Design the nut that clamps the front bearings on a 24,000 rpm spindle shaft. These are precision angular-contact bearings with a 40 mm bore and only 140 N of preload, so the clamping must not tilt their rings.

Take the front face of the bearing's inner ring as zero and count forward. The nut may touch that ring up to 48 mm diameter; the outer ring beyond it stands still. The shaft's M40 × 1.5 thread begins at 2 mm and runs on past the nut. At 12 mm a second nut, 54 mm across, is screwed hard against this one. A fixed seal cover surrounds it with a 61 mm bore, which narrows to 55 mm at 12.5 mm. Seal air flows through there, and the gap should be 0.5 mm all round.

We also trim the balance of the assembled spindle in this plane, with small added weights that must not come loose. Quantity: 1,500 a year.

A nut that leans would bend the thin inner rings, so squareness comes first. The nut is turned and threaded in 42CrMo4, and its clamping face is then ground square to the thread. The front face is turned in the same chucking as the thread, so that the second nut pushes on it squarely.

- **Outside:** 60 mm across for 9 mm of its length, which gives the 0.5 mm gap in the cover's 61 mm bore.
- **Neck:** the last 3 mm are 48 mm across. They press on the inner ring alone and keep the wide part 3 mm away from the outer ring.
- **Length:** 12 mm, to meet the second nut. The shaft's thread fills 10 mm of it.
- **Balancing:** eight M4 holes on a 49 mm circle in the front face take grub screws. The second nut covers them, so a loose screw can't fly out. It has to come off for trimming.
- **Tightening:** four 4 mm holes on the same circle take a pin spanner. The holes leave 2.5 mm of metal to the thread.

CAD program (build123d, mm):

```python
"""Locknut. z runs rearward from its front face; the bearing's inner ring, the brief's zero, is at z = 12."""

from collections import namedtuple
from math import cos, radians, sin, tan
from build123d import *

FLINGER_AT = 0.5
FLINGER_L = 12.5
LOCKNUT_D = 60
LOCKNUT_L = 12
LOCKNUT_PCD = 49
FRONT_BORE = 40
INNER_LAND = 48
LOCKNUT_AT = FLINGER_AT + FLINGER_L
FRONT_AT = LOCKNUT_AT + LOCKNUT_L
NUT_PITCH = 1.5
RELIEF_W = 3
Thread = namedtuple("Thread", "d pitch start end")
SHAFT_FRONT = Thread(FRONT_BORE, NUT_PITCH, 0, FRONT_AT + 1 - RELIEF_W)
LOCKNUT_THREAD = SHAFT_FRONT._replace(end=LOCKNUT_L)


def ring_of(pcd, count, start=0):
    return [(pcd / 2 * cos(a), pcd / 2 * sin(a)) for a in (radians(start + 360 * k / count) for k in range(count))]


def on_front(points, z=0):
    return [Pos(x, y, z) * Rot(180, 0, 0) for x, y in points]


Holes = namedtuple("Holes", "places d depth pitch flat", defaults=(0, False))
POINT = tan(radians(31)) / 2  # length of a drill's point for each mm of its diameter
LOCKNUT_HOLES = {
    "spanner holes": Holes(on_front(ring_of(LOCKNUT_PCD, 4)), 4, 4),
    "balancing holes": Holes(on_front(ring_of(LOCKNUT_PCD, 8, 22.5)), 4, 4.5, 0.7)}  # grub screws here trim the built spindle
CUT = Mode.SUBTRACT
UP = (Align.CENTER, Align.CENTER, Align.MIN)


def rod(d, z0, z1, mode=Mode.ADD):
    with Locations((0, 0, z0)):
        Cylinder(d / 2, z1 - z0, align=UP, mode=mode)


def bore(d, z0, z1):
    rod(d, z0, z1, CUT)


def bevel(size, *corners):
    """Chamfers the round edges at (diameter, z)."""
    circles = edges().filter_by(GeomType.CIRCLE)
    chamfer([e for e in circles for d, z in corners if abs(2 * e.radius - d) + (e.arc_center - (0, 0, z)).length < 0.001], size)


def drill(table):
    for places, d, depth, pitch, flat in table.values():
        core, deep = round(d - pitch, 1), depth + 3 * pitch
        with Locations(*places):
            bore(d, -depth, 0)
            if pitch:
                bore(core, -deep, 0)
            if not flat:
                with Locations(Pos(0, 0, -deep) * Rot(180, 0, 0)):
                    Cone(core / 2, 0, core * POINT, align=UP, mode=CUT)


with BuildPart() as nut:
    rod(LOCKNUT_D, 0, LOCKNUT_L - 3)
    rod(INNER_LAND, 0, LOCKNUT_L)
    bore(LOCKNUT_THREAD.d, 0, LOCKNUT_L)
    bevel(0.4, (LOCKNUT_D, 0), (INNER_LAND, LOCKNUT_L))
    drill(LOCKNUT_HOLES)

result = nut.part
```
